A moving column stands on a horizontal carriage by way of this plate. Take the carriage's near edge and middle line as datum. The carriage offers two pads, 12 mm wide and 130 mm long, 63 mm to each side, with M6 threads at 26, 55, 85 and 114 mm and a 6 mm pin at 70 mm; a fixed cover passes 2 mm below pad level. On top stands an upright with its near face at 49 mm. It has M6 threads at 56.5 mm, in the middle and 24 mm to each side, and 6 mm pins at 38 mm. Two ribs 18 mm to each side have M6 threads at 83 and 113 mm. A cable bracket needs M5 threads 43 mm left, at 74 and 94 mm; a junction box needs M4 threads 41 mm right, at 74 and 124 mm. The column's own end plate, 92 mm wide, rests on top and reaches from the upright's face to 38.5 mm before the near edge; its front may overhang. The column's screw stands 13.5 mm before the near edge, where 4.1 kN can press down through that end plate. The screw's 15 mm end stops only 0.5 mm above this plate and needs free room below. Yearly need: 200.

The column's thrust lands outside the carriage, so the plate has to reach out under it. I mill it from 6061-T6, 14 mm thick and 138 × 130 mm, with a ledge 76 mm wide that projects 18 mm. Bending at the ledge's root is 4,100 × 13.5 / (76 × 14² / 6) = 22 N/mm². Between the pads, averaged over the plate's length, it is 4,100 × 126 / 4 / (130 × 14² / 6) = 30 N/mm². The load stands at the near end, though, so I count on half that length only: 61 N/mm², a quarter of the 240 N/mm² at which 6061-T6 yields. A 20 mm notch opens the ledge under the screw's end, and the ledge's inner corners are rounded.

Screws for the upright and ribs come from below, where only 2 mm is free above the cover. Their heads are sunk 6.5 mm, which hides a 6 mm head and leaves 7.5 mm under it.

Each pair of pins has one round hole and one slot, so that a small error in their distance cannot jam the joint. The threads for bracket and box are in the top.

CAD program (CadQuery, mm):

```python
"""Foot plate. Its ledge takes the column's thrust, and is notched for the screw's end"""

import cadquery as cq

PITCH = {3: 0.5, 4: 0.7, 5: 0.8, 6: 1, 16: 1.5}  # M16 is a fine thread, not used here
CLEARANCE = {3: 3.4, 4: 4.5, 5: 5.5, 6: 6.6}
COUNTERBORE = {3: 6, 4: 7.5, 5: 9.5, 6: 11}
DOWEL_SLIP = 0.02
DOWEL_SLOT = 1
LEAD_IN = 0.5
CARRIAGE_L = 130
BASE_CARRIAGE_AT = 562
BASE_WING_X = 63
BASE_WING_SCREWS, BASE_WING_DOWEL = (26, 55, 85, 114), 70
COLUMN_AXIS = 62.5
COLUMN_BACK_Y = 611
FOOT_W = 138
FOOT_T = 14
UPRIGHT_T = 15
GUSSET_X = 18
GUSSET_FOOT_SCREWS = (19, 49)
UPRIGHT_SCREW_X, UPRIGHT_DOWEL_X = 24, 38
LEDGE_W, LEDGE_L, LEDGE_NOTCH_R, LEDGE_ROOT_R = 76, 18, 10, 8.2
FOOT_GRIP, BASE_BRACKET_SCREWS, BASE_BRACKET_SCREW_X = 7.5, (74, 94), -43
UPRIGHT_AT = COLUMN_BACK_Y - BASE_CARRIAGE_AT
JUNCTION_HOLES = 50
FOOT_JUNCTION_X = 41
FOOT_JUNCTION_Y = 99
SIDES = (-1, 1)

UPRIGHT_Y = UPRIGHT_AT + UPRIGHT_T / 2
UPRIGHT_SCREWS = [(k * UPRIGHT_SCREW_X, UPRIGHT_Y) for k in (-1, 0, 1)]
GUSSET_SCREWS = [(s * GUSSET_X, UPRIGHT_AT + UPRIGHT_T + y) for s in SIDES for y in GUSSET_FOOT_SCREWS]
WING_SCREWS = [(s * BASE_WING_X, y) for s in SIDES for y in BASE_WING_SCREWS]
BRACKET_SCREWS = [(BASE_BRACKET_SCREW_X, y) for y in BASE_BRACKET_SCREWS]
JUNCTION_SCREWS = [(FOOT_JUNCTION_X, FOOT_JUNCTION_Y + s * JUNCTION_HOLES / 2) for s in SIDES]

DOWEL_D = 6 + DOWEL_SLIP
DOWEL_DEPTH = 9
DOWEL_PILOT = 6 - 0.2

# plate and ledge
ledge = (
    cq.Workplane("XY")
    .box(LEDGE_W, 2 * LEDGE_L, FOOT_T, centered=(True, True, False))
    .edges("|Z")
    .fillet(2)
)
notch = (
    cq.Workplane("XY")
    .center(0, UPRIGHT_AT - COLUMN_AXIS - LEDGE_NOTCH_R)
    .slot2D(4 * LEDGE_NOTCH_R, 2 * LEDGE_NOTCH_R, 90)
    .extrude(FOOT_T)
)
body = (
    cq.Workplane("XY")
    .box(FOOT_W, CARRIAGE_L, FOOT_T, centered=(True, False, False))
    .edges("|Z")
    .fillet(2)
    .union(ledge)
    .edges("|Z")
    .filter(lambda e: abs(e.Center().y) < 0.1 and abs(e.Center().x) < LEDGE_W / 2 + 0.1)
    .fillet(LEDGE_ROOT_R)
    .cut(notch)
)

# holes from the top
body = (
    body.copyWorkplane(cq.Workplane("XY", origin=(0, 0, FOOT_T)))
    .pushPoints(WING_SCREWS + UPRIGHT_SCREWS + GUSSET_SCREWS)
    .hole(CLEARANCE[6])
    .pushPoints(BRACKET_SCREWS)
    .hole(5)
    .pushPoints(JUNCTION_SCREWS)
    .hole(4, 8.5)
    .pushPoints(JUNCTION_SCREWS)
    .hole(4 - PITCH[4], 8.5 + 2 * PITCH[4])
)

# counterbores for cap screws whose heads bear on FOOT_GRIP of the thickness
counterbores = (
    cq.Workplane("XY")
    .pushPoints(UPRIGHT_SCREWS + GUSSET_SCREWS)
    .circle(COUNTERBORE[6] / 2)
    .extrude(FOOT_T - FOOT_GRIP)
)
body = body.cut(counterbores)

# A hole for the first dowel and a slot for the second, which takes up the error in their distance.
body = (
    body.copyWorkplane(cq.Workplane("XY", origin=(0, 0, FOOT_T)))
    .pushPoints([(-BASE_WING_X, BASE_WING_DOWEL)])
    .hole(DOWEL_D)
    .edges(cq.selectors.NearestToPointSelector((-BASE_WING_X, BASE_WING_DOWEL, 0)))
    .chamfer(LEAD_IN)
)
wing_slot = (
    cq.Workplane("XY")
    .center(BASE_WING_X, BASE_WING_DOWEL)
    .slot2D(DOWEL_SLOT + DOWEL_D, DOWEL_D)
    .extrude(FOOT_T)
)
upright_dowel = (
    cq.Workplane("XZ", origin=(-UPRIGHT_DOWEL_X, UPRIGHT_Y, FOOT_T))
    .polyline([
        (0, 0),
        (DOWEL_D / 2 + LEAD_IN, 0),
        (DOWEL_D / 2, -LEAD_IN),
        (DOWEL_D / 2, -DOWEL_DEPTH),
        (DOWEL_PILOT / 2, -DOWEL_DEPTH),
        (DOWEL_PILOT / 2, -DOWEL_DEPTH - 0.5),
        (0, -DOWEL_DEPTH - 0.5 - 0.3 * DOWEL_PILOT),
    ])
    .close()
    .revolve(360, (0, 0, 0), (0, 1, 0))
)
upright_slot = (
    cq.Workplane("XY", origin=(UPRIGHT_DOWEL_X, UPRIGHT_Y, FOOT_T))
    .slot2D(DOWEL_SLOT + DOWEL_D, DOWEL_D)
    .extrude(-DOWEL_DEPTH)
)

result = body.cut(wing_slot).cut(upright_dowel).cut(upright_slot)
```
